Two of these beams, left and right, carry the holder for a circuit board over a heater. Measure from the front end, the inner face and the underside. Cross bars butt against both ends, 550 mm apart. Supports lie under the first and last 25 mm, and an M5 screw goes down into each, 12.5 from the end and 12 from the inner face. Two 10 mm rods enter the inner face at 75 and 475, at height 11. The board's clamping rails lie on the top, at height 25. They are held by nuts for a size 8 T-slot, 35 from the inner face, and the rear one slides 364 forward from the rear end. The board weighs 3 kg. Yearly need: 240.

A clamping rail that slides 364 mm needs a continuous slot, so the piece is a 6061 flat bar, 50 x 25, sawn to 550, milled, drilled in a jig and anodised.

The slot has an 8.2 mouth under 4 mm lips and a chamber 16.5 wide, 10 deep in all. At 35 from the inner face it leaves 6.75 mm of wall outside and 10 mm to the screw heads' recesses. Those recesses are 6 deep for heads 5 high, because the rail above slides over them.

Stiffness is ample. With the slot cut, the section has about 57 000 mm⁴. The whole 30 N board at the middle of the 500 mm free span bends it 30 x 500³/(48 x 69 000 x 57 000) = 0.02 mm.

The rod holes are 10.1 across and 10 deep, blind, so they also locate the rods endways. All holes are symmetrical end to end, so the same piece, turned round, serves the other side.

CAD program (build123d, mm):

```python
"""Frame rail."""

from collections import namedtuple
from build123d import *

UP = (0, 0, 1)
LEFT = (-1, 0, 0)


class Room(namedtuple("Room", "x y z")):
    """What a piece takes up in the machine, from and to on each axis. The piece's origin is the middle of its underside."""

    @property
    def origin(self):
        return (mid(self.x), mid(self.y), self.z[0])

    @property
    def place(self):
        return Pos(self.origin)


class Screws(namedtuple("Screws", "standard m length grip seats")):
    """A set of like screws. Each seat lies under a head, z pointing out; the thread starts grip below it."""

    @property
    def name(self):
        return f"{self.standard} M{self.m}x{self.length}"

    def at(self, *places):
        return self._replace(seats=[place * s for place in places for s in self.seats])


def mid(span):
    return (span[0] + span[1]) / 2


def size(span):
    return span[1] - span[0]


def around(middle, width):
    return (middle - width / 2, middle + width / 2)


def seat(point, way, along=None):
    return Plane(point, x_dir=along, z_dir=way).location


def facing(way, points):
    return [seat(p, way) for p in points]


def half_turn(x, y):
    return Pos(x, y) * Rot(0, 0, 180) * Pos(-x, -y)


def screws(standard, m, length, grip, way, points):
    return Screws(standard, m, length, grip, [seat(p, way) for p in points])


def grid(xs, ys, zs):
    return [(x, y, z) for x in xs for y in ys for z in zs]


CAP = "ISO4762"
SUNK = "ISO10642"
CLEARANCE = {3: 3.4, 4: 4.5, 5: 5.5, 6: 6.6, 8: 9}
COUNTERBORE = {3: 6.5, 4: 8, 5: 9.5, 6: 11, 8: 15}
TABLE_X = -47
TABLE_TURN = half_turn(TABLE_X, -125)
FRAME_Z = (879, 904)
FRAME_RAIL = Room((TABLE_X + 226, TABLE_X + 276), (-400, 150), FRAME_Z)
T_SLOT_X = TABLE_X + 261
T_SLOT = (8.2, 4, 16.5, 10)  # mouth, lip, width and depth of a size 8 slot
FRAME_SCREWS = screws(CAP, 5, 65, 59, UP, grid([TABLE_X + 238], [y + d for y in FRAME_RAIL.y for d in (-12.5, 12.5)], [FRAME_Z[1] - 6])).at(Pos(), TABLE_TURN)
CROSS_ROD_D, CROSS_ROD_Y, CROSS_ROD_Z, CROSS_ROD_IN = 10, around(mid(FRAME_RAIL.y), 400), 890, 10
ADD, CUT = Mode.ADD, Mode.SUBTRACT


def about(room):
    """Inside this, sizes are measured in the machine and the piece's origin is that of its room."""
    return Locations(-Vector(room.origin))


def prism(axis, corners, span, mode=ADD):
    """Sketches corners (u, v) or (u, v, radius) across the axis, u and v in the order x, y, z, and extrudes them over span."""
    plane = {"X": Plane.YZ.offset(span[0]), "Y": Plane.XZ.offset(-span[1]), "Z": Plane.XY.offset(span[0])}[axis]
    with BuildSketch(mode=Mode.PRIVATE) as sketch:
        Polygon(*[c[:2] for c in corners], align=None)
        for radius in sorted({c[2] for c in corners if len(c) > 2 and c[2]}):
            spots = [Vector(*c[:2]) for c in corners if len(c) > 2 and c[2] == radius]
            fillet([v for v in sketch.vertices() if any((Vector(v) - p).length < 1e-4 for p in spots)], radius)
    add(Solid.extrude(plane * sketch.face(), plane.z_dir * size(span)), mode=mode)


def oblong(u, v, radius=0):
    return [(u[0], v[0], radius), (u[1], v[0], radius), (u[1], v[1], radius), (u[0], v[1], radius)]


def block(x, y, z, mode=ADD, radius=0, axis="Z"):
    u, v, span = {"X": (y, z, x), "Y": (x, z, y), "Z": (x, y, z)}[axis]
    prism(axis, oblong(u, v, radius), span, mode)


def revolved(profile):
    """A solid of revolution about z from corners (diameter, z)."""
    return Solid.revolve(Face(Wire.make_polygon([(d / 2, 0, z) for d, z in profile])), 360, Axis.Z)


def turned(profile, seats=None, mode=ADD):
    shape = revolved(profile)
    add([shape.moved(s) for s in seats or [Pos()]], mode=mode)


def rod(d, span, seats=None, mode=ADD, edge=0):
    side = [(d - 2 * edge, span[0]), (d, span[0] + edge), (d, span[1] - edge), (d - 2 * edge, span[1])] if edge else [(d, span[0]), (d, span[1])]
    turned([(0, span[0]), *side, (0, span[1])], seats, mode)


def holes(d, depth, seats):
    rod(d, (-depth, 0), seats, CUT)


def clearance(group, counterbore=0):
    d, head = CLEARANCE[group.m], 2.24 * group.m
    top = [(d, -(head - d) / 2), (head, 0), (0, 0)] if group.standard == SUNK else [(d, 0), (0, 0)]
    if counterbore:
        top = [(d, 0), (COUNTERBORE[group.m], 0), (COUNTERBORE[group.m], counterbore), (0, counterbore)]
    turned([(0, -group.grip - 1), (d, -group.grip - 1), *top], group.seats, CUT)


mouth, lip, wide, deep = T_SLOT
top = FRAME_Z[1]
with BuildPart() as rail, about(FRAME_RAIL):
    block(*FRAME_RAIL)
    block(around(T_SLOT_X, mouth), FRAME_RAIL.y, (top - lip, top), CUT)
    block(around(T_SLOT_X, wide), FRAME_RAIL.y, (top - deep, top - lip), CUT)
    clearance(FRAME_SCREWS, 6)
    holes(CROSS_ROD_D + 0.1, CROSS_ROD_IN, facing(LEFT, grid(FRAME_RAIL.x[:1], CROSS_ROD_Y, [CROSS_ROD_Z])))

result = rail.part
```
